- Trips the microswitch that stops a small gantry bridge at the front of its travel. The bridge comes in at 170 mm/s and needs about 5 mm to stop.
- Datum: axis of the bridge's left rail, at the inner face of the plate that holds the rail.
- Two 4.2 mm screws enter that plate 18 and 36 mm below the axis.
- The switch's roller is 4.8 mm across and 4.3 wide; its middle runs 15.9 mm inboard of the axis. Its underside is 29.5 mm below the axis when free. It trips after 4 mm of upward press and stands 5.7 at most.
- The roller comes to rest 54 mm from the plate and may overrun to 45.
- A plug on the bridge comes within 89 mm of the plate.
- Indoors; 300 a year.

The roller must be lifted gently and then stay lifted through any overrun, so the striker is a ramp followed by a level. It is laser-cut from 2 mm DC01, bent once and zinc-plated. The foot lies on the plate under the two screws, and the fin stands at right angles with its edge under the middle of the roller.

The fin's upper edge is level at 24.5 mm below the axis, which presses the roller by 5 mm: past its trip point, short of its limit. The level runs out to 57.5 mm from the plate, 3.5 mm beyond the roller's rest.

From there the edge falls 7 mm at 30°. The tip is then 2 mm below the free roller, which cannot hit it end on. The switch trips on the upper part of the slope, about 6 mm before rest. The tip ends 70 mm out, clear of the plug.

The model, in CadQuery:

```python
"""Front striker. end: -1 front, 1 back. Starts from the left rail's axis, on its holder."""

from math import cos, radians, sin, tan
import cadquery as cq

DEPTH = 700
POST = 35
OUT_Y = DEPTH / 2
IN_Y = OUT_Y - POST
PARK_Y = 224
TRAVEL_Y = 418
BAR = 12
TRACK_X = 376
PLATE_X = 355
WHEEL_D = 26
AXLE_Z = (BAR + WHEEL_D) / 2
SHAFT_Z = 68
TRACK_Z = SHAFT_Z - AXLE_Z
HOLDER_T = 6
HOLDER_SCREWS = (-18, -36)
SWITCH = (27.8, 15.9, 10.3)
STRIKER_T, STRIKER_W, STRIKER_RISE, STRIKER_ANGLE, STRIKER_RUN = 2, 13, 7, 30, 3.5  # at rest a roller is past the slope by the last
BRIDGE_ROLLER = (61, 24.5)

TRACK_HALF = IN_Y - HOLDER_T
SWITCH_X = -PLATE_X - SWITCH[2] / 2


def striker_fin(x, top, up, reach):
    """A fin on a foot's edge, with a slope that presses a roller and a level on which the roller runs on.
    x: the foot's edge; top: the fin's working edge; up: the fin's way along y; reach: from the wall to the roller at rest."""
    t, bottom, c = STRIKER_T, top - STRIKER_W, cos(radians(45))
    root = 2 * t
    level = reach + STRIKER_RUN
    tip = level + STRIKER_RISE / tan(radians(STRIKER_ANGLE))
    bend = (
        cq.Workplane("XY", origin=(x, 0, bottom))
        .threePointArc((2 * t * sin(radians(45)), up * 2 * t * (1 - c)), (2 * t, up * root))
        .lineTo(t, up * root)
        .threePointArc((t * sin(radians(45)), up * t * (2 - c)), (0, up * t))
        .close()
        .extrude(STRIKER_W)
    )
    leg = (
        cq.Workplane("YZ", origin=(x + t, 0, 0))
        .polyline([
            (up * root, bottom),
            (up * root, top),
            (up * level, top),
            (up * tip, top - STRIKER_RISE),
            (up * tip, bottom),
        ])
        .close()
        .extrude(t)
    )
    leg = leg.edges("|X").edges(cq.selectors.NearestToPointSelector((x + 1.5 * t, up * level, top))).fillet(3)
    leg = leg.edges("|X").edges(">Y" if up > 0 else "<Y").fillet(1)
    return bend.union(leg)


end = -1

t, edge, rest = STRIKER_T, TRACK_X + SWITCH_X - 1.5 * STRIKER_T, PARK_Y if end > 0 else TRAVEL_Y - PARK_Y
striker = (
    cq.Workplane("XZ")
    .polyline([(-10, -44), (edge, -44), (edge, -10), (-10, -10)])
    .close()
    .extrude(end * t)
    .edges("|Y")
    .fillet(2)
    .union(striker_fin(edge, BRIDGE_ROLLER[1] - TRACK_Z, -end, TRACK_HALF - rest - BRIDGE_ROLLER[0]))
)
holes = cq.Workplane("XZ").pushPoints([(0, z) for z in HOLDER_SCREWS]).circle(4.5 / 2).extrude(end * t)

result = striker.cut(holes)
```
